A robot's upright face, 3 mm MDF and 120 high, needs backing where it meets the deck. Two of these pieces do it, one each side, so we need 600 a year.

Take the corner between the face's back and the deck's top as datum. The deck offers each piece a mortise 8.2 long, 3.2 wide and 3 deep, centred 11 behind the face. The face has a large window from 37 to 70 up, with only a 12 mm band of wood at each side; the piece is glued upright to that band.

Ten newtons on the face's top edge, forward or back, is shared by the pair. The piece must also hold the face square while glue sets.

Keep clear of a circuit board that starts 94 up, and of a cable hole that starts 19 behind the face. Indoor use.

The mortise is made for 3 mm sheet, so this is a laser-cut MDF gusset, with its square corner setting the face upright.

It must outlast the window, so it is 75 mm high, 5 mm past the window's top and well under the circuit board. The foot is 18 mm deep, which stops 1 mm short of the cable hole. The moment falls towards the top, so the depth tapers to 4 mm there.

At the window's top each side carries 10 x 50 / 2 = 250 N mm. The band and the 5 mm of brace behind it work as a T, with about 6 MPa at the brace's edge; MDF bears about 23.

An 8 mm tenon with 0.5 mm lead-ins enters the deck. A forward push tries to lift it with about 48 N, some 1 MPa over its two broad flanks, so that glue joint should be tested.

The part in CadQuery (millimetres):

```python
"""Face brace."""

import cadquery as cq

MDF = 3
LEAD_IN = 0.5
BRACE_H = 75
BRACE_FOOT = 18
BRACE_TIP = 4
BRACE_TENON, BRACE_TENON_AT = 8, 11


def tenons(width, *places):
    """Tenons through the deck, below y = 0, with their lead-in."""
    half = [(width / 2, 0), (width / 2, LEAD_IN - MDF), (width / 2 - LEAD_IN, -MDF)]
    outline = [(-x, y) for x, y in half] + half[::-1]
    tenon = cq.Workplane("XY").polyline(outline).close().extrude(MDF)
    return cq.Workplane("XY").pushPoints([(x, 0) for x in places]).eachpoint(
        tenon.val(), combine=True
    )


brace = (
    cq.Workplane("XY")
    .polyline([(0, 0), (BRACE_FOOT, 0), (BRACE_TIP, BRACE_H), (0, BRACE_H)])
    .close()
    .extrude(MDF)
    .union(tenons(BRACE_TENON, BRACE_TENON_AT))
)

result = brace
```
